A small electronics box on the back of a robot has two joints to keep splashes out of: one to the connector box behind it, one to its own lid. One gasket should suit both, to save a stock number. Sizes are from the box's centre.

- Both faces are 192 x 152 mm with 5 mm corners.
- Rear joint: an opening of 148 x 100 mm; M4 screws at ±90, ±40 mm. The connector box's own screws are sunk in its face in 10 mm holes, two of them under this joint at -88, ±72 mm.
- Lid joint: an opening of 168 x 128 mm with 10 mm corners; M4 screws at ±90, ±70 mm. The rear joint's screw heads are sunk from this face, in 8 mm holes.
- The faces are milled flat, and each joint is drawn with a gap of 1.2 mm.
- Hosed floors nearby, some oil and grease, a warm box.
- The lid is opened for service, and the gasket should survive that.
- 1,600 a year.

Using one pattern for both joints means taking the larger opening and all eight screw holes. The frame is 192 x 152 mm outside and 168 x 128 mm inside, a band 12 mm wide.

The holes are 4.5 mm and lie in the middle of the band, so 3.75 mm of rubber remain on either side of each. In either joint four holes have no screw, but the strip inside them still runs unbroken round the opening. Beside the sunk screw heads only 2 mm of it bears on metal, which is the price of a single pattern. In the rear joint the connector box's two 10 mm holes cut under the band's outer edge, but 7.8 mm still bears inside them.

Nitrile rubber stands oil and grease. The sheet is 1.5 mm thick. Closing it to 1.2 mm would squeeze it by 20%, but so wide and thin a band can hardly bulge: even a soft sheet of 50 Shore A would need about 7 MPa, or 53 kN over its 7,600 mm², and four M4 screws of grade 10.9 give about 24 kN. Their 3 MPa squeeze it by some 8%, so the joints stay about 1.4 mm open. That pressure seals the rear joint's milled faces against splashes, and the wider gap costs only 0.2 mm of the screws' grip in their threads.

The lid joint is not yet tight. Spread evenly, 3 MPa would bow the lid's long sides by some 0.7 mm between screws 180 mm apart, and the squeeze is only 0.12 mm, so the middles of these sides are hardly pressed at all. Lid and box need a further M4 screw in the middle of each long side, at 0, ±70 mm, and the gasket two more 4.5 mm holes there.

It is laser-cut, which needs no die, and a change of hole pattern costs nothing.

CAD program (build123d, mm):

```python
"""Converter gasket."""

from collections import namedtuple
from build123d import *

def corners(x, y):
    return [(x, y), (-x, y), (-x, -y), (x, -y)]


CLEAR = {3: 3.4, 4: 4.5, 5: 5.5, 6: 6.6, 8: 9, 10: 11, 12: 13.5, 16: 17.5, 20: 22, 24: 26}
CONVERTER_W = 192
CONVERTER_H = 152
LID_SCREWS = corners(90, 70)
CONVERTER_SCREWS = corners(90, 40)
GASKET_T = 1.5


def along_z(z=0, x=0, y=0, way=1):
    return Plane((x, y, z), x_dir=(1, 0, 0), z_dir=(0, 0, way))


def drilled(at, spots, d, depth, mode=Mode.SUBTRACT):
    """Holes that go into the face which the frame lies on."""
    with Locations(at), Locations(*spots):
        Cylinder(d / 2, depth, align=(Align.CENTER, Align.CENTER, Align.MAX), mode=mode)


Window = namedtuple("Window", "x y w h r")  # a rounded rectangle


def windows(cutouts, at, depth, mode=Mode.SUBTRACT):
    """Rounded rectangles, taken into the face which the frame lies on."""
    with BuildSketch(at) as sketch:
        for x, y, w, h, r in cutouts:
            with Locations((x, y)):
                RectangleRounded(w, h, r)
    extrude(sketch.sketch, -depth, mode=mode)


CONVERTER = Window(0, 0, CONVERTER_W, CONVERTER_H, 5)
CONVERTER_ROOM = Window(0, 0, 168, 128, 10)
box = CONVERTER
room = CONVERTER_ROOM
spots = CONVERTER_SCREWS + LID_SCREWS
d = 4

with BuildPart() as part:
    windows([box], along_z(GASKET_T), GASKET_T, Mode.ADD)
    windows([room], along_z(GASKET_T), GASKET_T)
    drilled(along_z(GASKET_T), spots, CLEAR[d], GASKET_T)

result = part.part
```
